- Sits inside a hanging swivel and carries the fixed washer of its thrust bearing.
- Datum: the spindle's shoulder, where 25 mm diameter steps down to 20 mm.
- At the datum, above: the shoulder itself, and round it the washer of a 51105 bearing, 25 mm bore, balls on a 33.5 mm circle.
- 4 mm below: a 6204 bearing. Its inner ring, 28.6 mm outside, stands still; the rest of it turns.
- Housing bore around it: 47 mm, turning.
- A shaft nut squeezes inner ring and support ring against the shoulder.
- Load: 870 N downward through the balls. Greased, indoors.
- Quantity: 20 a year.

Both end faces are under load, so they must be parallel; that and the round shape make it a turned part, faced after parting off and blackened. Mild steel is enough, as the sum below shows.

The outside is 36 mm, which puts metal under the 33.5 mm ball circle and stays well clear of the housing. At that size it could rub on the turning parts of the bearing below. So the lowest 1 mm is cut back to 28 mm, and only the inner ring is touched.

That leaves a 3 mm thick rim, loaded 2.75 mm outside its foot: 870 x 2.75 / (88 x 3² / 6) = 18 MPa. The bore is 20.04 mm, to slip over the spindle, with a 0.4 mm chamfer that clears the corner under the shoulder.

The part in FreeCAD (millimetres):

```python
"""Support ring. Carries the thrust bearing's shaft washer.

z = 0 is the lower face, on the inner ring of the bearing below; the datum, the spindle's shoulder, is at z = 4.
"""

import FreeCAD as App
import Part
from FreeCAD import Vector

LOWER_BORE = 20
SUPPORT_H = 4


def turned(profile):
    """Revolves (radius, height) corners about z."""
    points = [Vector(r, 0, z) for r, z in profile]
    face = Part.Face(Part.makePolygon(points + points[:1]))
    return face.revolve(Vector(0, 0, 0), Vector(0, 0, 1), 360)


SUPPORT_PROFILE = [(LOWER_BORE / 2 + 0.02, 0), (14, 0), (14, 1), (18, 1), (18, SUPPORT_H), (LOWER_BORE / 2 + 0.42, SUPPORT_H), (LOWER_BORE / 2 + 0.02, SUPPORT_H - 0.4)]

result = turned(SUPPORT_PROFILE)
Part.show(result)
```
